This piece closes the mouth of a server's drive bay, 110.6 mm wide and 28.2 mm high, against radio noise, and earths the tray to the cage on all four sides; 200,000 a year. It is clamped between a plastic frame 3 mm deep and a front piece. From the tray's middle and underside (the bay's floor is 0.45 mm lower), the frame spans heights of 3.5 to 21.5 mm. For 11.5 mm forward, the front piece leaves the space below 1.7 and above 24.3 mm free, and for 29 mm forward, at the sides, the space beyond 54 mm; rails behind reach out to 55 mm. Four 2.2 mm screws pass at 8.7 mm right (5.9 and 19.1 mm high) and 48 mm either side (12.5 mm high), and two light pipes, 1.7 x 2.6 mm, 53 mm left, at 14.5 and 18.7 mm. Steel tabs to be earthed stand 0.6 mm behind, 32 to 42 mm out and up to 9.5 mm high. Pass 0.6 l/s of air through openings of 4 mm at most.

Contact on four sides calls for springs, and thin ones: I use 301 stainless spring strip, 0.2 thick, from a progressive die. Twelve fingers above and twelve below stand 29.3 over their crests, so the bay presses each by about 0.57. The strip folds back round the frame before it turns forward into the fingers, and that extra length softens them. Their tips end 9.5 ahead of the panel, inside the front piece's step, where nothing catches them as the tray comes out.

Two fingers at each side start inside the rails' faces and stand 112.8 over both, so each is pressed 1.1.

The panel has 76 hexagonal vents, 3 across flats at a pitch of 4, with none round the screws. Two leaves, 2.4 wide, are cut free in it and lean back 0.6 to meet the steel tabs. Their pressure must come from the free set given in the die. Two windows in the left bend pass the light pipes.

The part in FreeCAD (millimetres):

```python
"""EMI shield. x = 0 is the tray's middle and z = 0 its underside; y runs forward, and the panel's rear face lies at y = 154.8."""

from math import cos, radians, sin
import FreeCAD as App
import Part
from FreeCAD import Vector

BAY_W = 102
PAN_T = 0.8
PAN_OUT = BAY_W / 2 + PAN_T
TAB_TOP = 9.5
TAB_GAP = 0.6
RAIL_OUT = 55
RAIL_LOW = 3.5
RAIL_TOP = 21.5
RAIL_MID = (RAIL_LOW + RAIL_TOP) / 2
FRAME_FRONT = 154.8
SCREW_HOLE = 2.5
SCREW_UP = 6.6
POST_SCREW_X = 8.7
END_SCREW_X = 48
POST_SCREWS = [(POST_SCREW_X, RAIL_MID + SCREW_UP), (POST_SCREW_X, RAIL_MID - SCREW_UP)]
FOOT_SCREWS = [(-END_SCREW_X, RAIL_MID), (END_SCREW_X, RAIL_MID)]  # driven from the front, into the front ends of the rails
SCREWS = POST_SCREWS + FOOT_SCREWS
UPPER_PIPE, LOWER_PIPE = (16.5, 18.7), (8.5, 14.5)
PIPE_H = 2.6
SHIELD_T, SHIELD_R, SIDE_R, SHIELD_X = 0.2, 0.8, 1.2, 51.5
PANEL_Y = FRAME_FRONT + SHIELD_T / 2
CREST_Y, FINGER_END, LOW_CREST = 157.3, 164.5, -0.9
SHIELD_LINE = [(FINGER_END, 0.1), (CREST_Y, LOW_CREST), (149.9, 0.1), (149.9, 2.2), (PANEL_Y, 2.2),
               (PANEL_Y, 22.4), (150.4, 22.4), (150.4, 25.6), (CREST_Y, 28.3), (FINGER_END, 25.9)]
SIDE_LINE = [(SHIELD_X, PANEL_Y), (RAIL_OUT - 0.3, PANEL_Y), (56.3, 168.5), (55.6, 171)]  # roots inside the rails' faces, crests only as proud as they can spring
SIDE_H, SIDE_SLIT, SIDE_SLIT_Y = 17, 1, 159.5
PASS_X, PASS_Y, PASS_H = -PAN_OUT, 156.5, PIPE_H + 0.6  # the light pipes pass through two windows in the left bend
FINGERS, FINGER_PITCH, SLIT_W, SLIT_Y = 12, 8.75, 1.4, 151.3
SLIT_XS = [(i - FINGERS / 2) * FINGER_PITCH for i in range(1, FINGERS)]
VENT_AF, VENT_PITCH, VENT_ROWS, VENT_COLUMNS = 3, 4, 4, 22
LEAF_TIP = 34
LEAF_ROOT = 42
LEAF_ZS = (6.2, 8.6)
LEAF_SLIT = 0.4
LEAF_LINE = [(LEAF_ROOT + LEAF_SLIT, PANEL_Y), (LEAF_ROOT, PANEL_Y), (LEAF_TIP, PANEL_Y - TAB_GAP)]
LEAF_ROOM = (LEAF_TIP - LEAF_SLIT, LEAF_ROOT + LEAF_SLIT), (LEAF_ZS[0] - LEAF_SLIT, LEAF_ZS[1] + LEAF_SLIT)
BEZEL_Y, MID_Z = FRAME_FRONT + SHIELD_T, 13


def ribbon_edge(points, radius, shift):
    """A line with rounded corners, shifted to its left: its start, three points for each arc, and its end."""
    line = [Vector(x, y, 0) for x, y in points]
    ways = [(b - a).normalize() for a, b in zip(line, line[1:])]
    lefts = [Vector(-way.y, way.x, 0) for way in ways]
    spots = [line[0] + lefts[0] * shift]
    for i, corner in enumerate(line[1:-1]):
        turn = 1 if lefts[i].dot(ways[i + 1]) > 0 else -1
        inward = (ways[i + 1] - ways[i]).normalize()
        centre = corner + inward * (2 * radius / (ways[i] + ways[i + 1]).Length)
        reach = radius - turn * shift
        spots += [centre - lefts[i] * (turn * reach), centre - inward * reach, centre - lefts[i + 1] * (turn * reach)]
    spots.append(line[-1] + lefts[-1] * shift)
    return spots


def ribbon(points, width, radius):
    """A band of even width along a line with rounded corners."""
    there = ribbon_edge(points, radius, width / 2)
    back = ribbon_edge(points, radius, -width / 2)[::-1]
    band = []
    for spots, other in ((there, back), (back, there)):
        for i in range(1, len(spots) - 1, 3):
            band.append(Part.LineSegment(spots[i - 1], spots[i]))
            band.append(Part.Arc(spots[i], spots[i + 1], spots[i + 2]))
        band.append(Part.LineSegment(spots[-2], spots[-1]))
        band.append(Part.LineSegment(spots[-1], other[0]))
    return Part.Face(Part.Wire([piece.toShape() for piece in band]))


def block(xs, ys, zs):
    """A block between two x, two y and two z."""
    return Part.makeBox(abs(xs[1] - xs[0]), abs(ys[1] - ys[0]), abs(zs[1] - zs[0]),
                        Vector(min(xs), min(ys), min(zs)))


def slit(tip, width, depth):
    """A cutter for a slit that runs forward from its round end at tip."""
    centre = tip + Vector(0, width / 2, 0)
    across = depth.cross(Vector(0, 1, 0)).normalize() * (width / 2)
    forward = Vector(0, 20, 0)
    a, b = centre - across, centre + across
    edges = [
        Part.Arc(a, tip, b).toShape(),
        Part.makeLine(b, b + forward),
        Part.makeLine(b + forward, a + forward),
        Part.makeLine(a + forward, a),
    ]
    return Part.Face(Part.Wire(edges)).extrude(depth)


def around(middle, width):
    return middle - width / 2, middle + width / 2


def vents():
    """The middles (x, z) of the shield's vents; there are none round the screws and the earth leaves."""
    spots = []
    for row in range(VENT_ROWS):
        z, count = MID_Z + (row - (VENT_ROWS - 1) / 2) * VENT_PITCH * sin(radians(60)), VENT_COLUMNS - row % 2
        for x in ((i - (count - 1) / 2) * VENT_PITCH for i in range(count)):
            at_screw = any((x - u) ** 2 + (z - v) ** 2 < VENT_PITCH ** 2 for u, v in SCREWS)
            if not at_screw and not (z < TAB_TOP and LEAF_TIP <= abs(x) <= LEAF_ROOT):
                spots.append((x, z))
    return spots


# two fingers at each side
side_fingers = (
    ribbon(SIDE_LINE, SHIELD_T, SIDE_R + SHIELD_T / 2)
    .translated(Vector(0, 0, RAIL_MID - SIDE_H / 2))
    .extrude(Vector(0, 0, SIDE_H))
)
side_slit = slit(Vector(SHIELD_X, SIDE_SLIT_Y, RAIL_MID), SIDE_SLIT, Vector(10, 0, 0))
side_fingers = side_fingers.cut(side_slit)

# the panel wraps the frame's front wall, and runs on as twelve fingers above and below
profile = ribbon(SHIELD_LINE, SHIELD_T, SHIELD_R + SHIELD_T / 2)
profile.Placement = App.Placement(Vector(-SHIELD_X, 0, 0), App.Rotation(Vector(1, 1, 1), 120))  # x to y, y to z
shield = (
    profile.extrude(Vector(2 * SHIELD_X, 0, 0))
    .fuse(side_fingers)
    .fuse(side_fingers.mirror(Vector(0, 0, 0), Vector(1, 0, 0)))
    .removeSplitter()
)
for z, up in ((SHIELD_LINE[3][1] - 0.5, -1), (SHIELD_LINE[6][1] + 0.5, 1)):
    slits = [slit(Vector(x, SLIT_Y, z), SLIT_W, Vector(0, 0, 10 * up)) for x in SLIT_XS]
    shield = shield.cut(slits)

vent_r = VENT_AF / 2 / cos(radians(30))
vent_corners = [(vent_r * cos(radians(a)), vent_r * sin(radians(a))) for a in range(30, 390, 60)]
vent_holes = []
for x, z in vents():
    corners = [Vector(x + u, PANEL_Y - SHIELD_T, z + v) for u, v in vent_corners]
    hexagon = Part.Face(Part.makePolygon(corners + corners[:1]))
    vent_holes.append(hexagon.extrude(Vector(0, 2 * SHIELD_T, 0)))
screw_holes = [
    Part.makeCylinder(SCREW_HOLE / 2, 2 * SHIELD_T, Vector(x, PANEL_Y - SHIELD_T, z), Vector(0, 1, 0))
    for x, z in SCREWS
]
shield = shield.cut(vent_holes).cut(screw_holes)

for z in (UPPER_PIPE[1], LOWER_PIPE[1]):
    shield = shield.cut(block((PASS_X - 5, PASS_X), (FRAME_FRONT, PASS_Y), around(z, PASS_H)))

for side in (1, -1):
    shield = shield.cut(block([side * x for x in LEAF_ROOM[0]], (FRAME_FRONT, BEZEL_Y), LEAF_ROOM[1]))
    leaf = ribbon([(side * x, y) for x, y in LEAF_LINE], SHIELD_T, SHIELD_R + SHIELD_T / 2)
    leaf = leaf.translated(Vector(0, 0, LEAF_ZS[0]))
    shield = shield.fuse(leaf.extrude(Vector(0, 0, LEAF_ZS[1] - LEAF_ZS[0])))

result = shield.removeSplitter()
Part.show(result)
```
